Two parallel screws, Tr30 x 6, raise a deck by 60 mm, and one of these parts rides on each; that makes 400 a year. Each carries up to 4 kN downward while the screw turns at 120 rpm, and its thread is fully covered whenever the load is on. The part supports a steel yoke, 15 mm thick, with a 42 mm bore. Round the bore the yoke has four curved slots for M6 screws on a 55 mm circle, each slot 45 degrees long between its end centres. The two yokes must be brought to the same height at assembly and then clamped. At the lowest point a gear lies 19 mm under the yoke, and the screw's 30 mm collar, which stands on that gear, 14 mm under it. Greased, indoors.

A steel screw under sliding load wants a bronze partner, so this is phosphor bronze, turned, with the thread cut in the same clamping as flange and bore.

The flange goes under the yoke. The load then presses the yoke onto it and does not hang on the screws. It is 68 mm across and 12 mm thick, which leaves 7 mm to the gear, 2 mm to the collar and enough depth for M6 threads. The body is 41.96 mm, to slide into the yoke's bore.

At 45 mm high the part has 7.5 turns in mesh. The pressure is 4,000 / (π x 27 x 3 x 7.5) = 2.1 MPa, which is low for greased bronze.

Turning the part on its screw sets the yoke's height. Eight tapped holes stand 45 degrees apart, as long as each slot, so every slot finds a hole at any angle.

The model, in CadQuery:

```python
"""Lift nut."""

import math
import cadquery as cq

HEIGHT = 850
PAD_T = 4
RUN = 0.04
LIFT_Z = 580
LIFT_T = 12
COLUMN_H = 166
LOWER_TOP = LIFT_Z + LIFT_T
THREAD_D = 30
LEAD = 6
NUT_BORE = 24
NUT_ROOT = 31
THREAD_PLAY = 0.2
THREAD_FROM = 50
NUT_D, NUT_H, NUT_FLANGE, NUT_FLANGE_T, NUT_PCD = 42, 45, 68, 12, 55
NUT_HOLES = 8  # the yoke's slots reach from one to the next, so a nut is clamped at any angle and both take the same load
YOKE_T = 15
DECK_T = 10
SEAT_T = 5
DECK_Z = HEIGHT - PAD_T - DECK_T
YOKE_Z = DECK_Z - SEAT_T - COLUMN_H - YOKE_T
NUT_Z = YOKE_Z - NUT_FLANGE_T


def thread_turn(inner, outer, width, flare):
    """One right-hand turn of a 30 degree groove, centred on z = 0 at +x; width is at the pitch line, flare +1 opens outward."""
    mid = (THREAD_D - LEAD / 2) / 2
    half = lambda r: width / 2 + flare * (r - mid) * math.tan(math.radians(15))
    path = cq.Wire.makeHelix(LEAD, LEAD, mid)
    return (
        cq.Workplane("XZ")
        .polyline([(inner, -half(inner)), (outer, -half(outer)), (outer, half(outer)), (inner, half(inner))])
        .close()
        .sweep(path, isFrenet=True)
    )


NUT_PHASE = (THREAD_FROM + LOWER_TOP - NUT_Z + LEAD / 2) % LEAD  # where its groove crosses +x


def make_lift_nut():
    r, bore, flange = (NUT_D - RUN) / 2, NUT_BORE / 2, NUT_FLANGE / 2
    nut = (
        cq.Workplane("XZ")
        .polyline([
            (bore, 0),
            (flange - 0.5, 0),
            (flange, 0.5),
            (flange, NUT_FLANGE_T),
            (r, NUT_FLANGE_T),
            (r, NUT_H - 1),
            (r - 1, NUT_H),
            (bore, NUT_H),
        ])
        .close()
        .revolve(360, (0, 0, 0), (0, 1, 0))
    )
    groove = thread_turn(bore - 0.5, NUT_ROOT / 2, (LEAD + THREAD_PLAY) / 2, -1)
    for k in range(-2, NUT_H // LEAD + 1):
        nut = nut.cut(groove.translate((0, 0, NUT_PHASE + k * LEAD)))
    holes = (
        cq.Workplane("XY")
        .polarArray(NUT_PCD / 2, 45, 360, NUT_HOLES)
        .circle(6 / 2)  # M6
        .extrude(NUT_FLANGE_T)
    )
    return nut.cut(holes)


result = make_lift_nut()
```
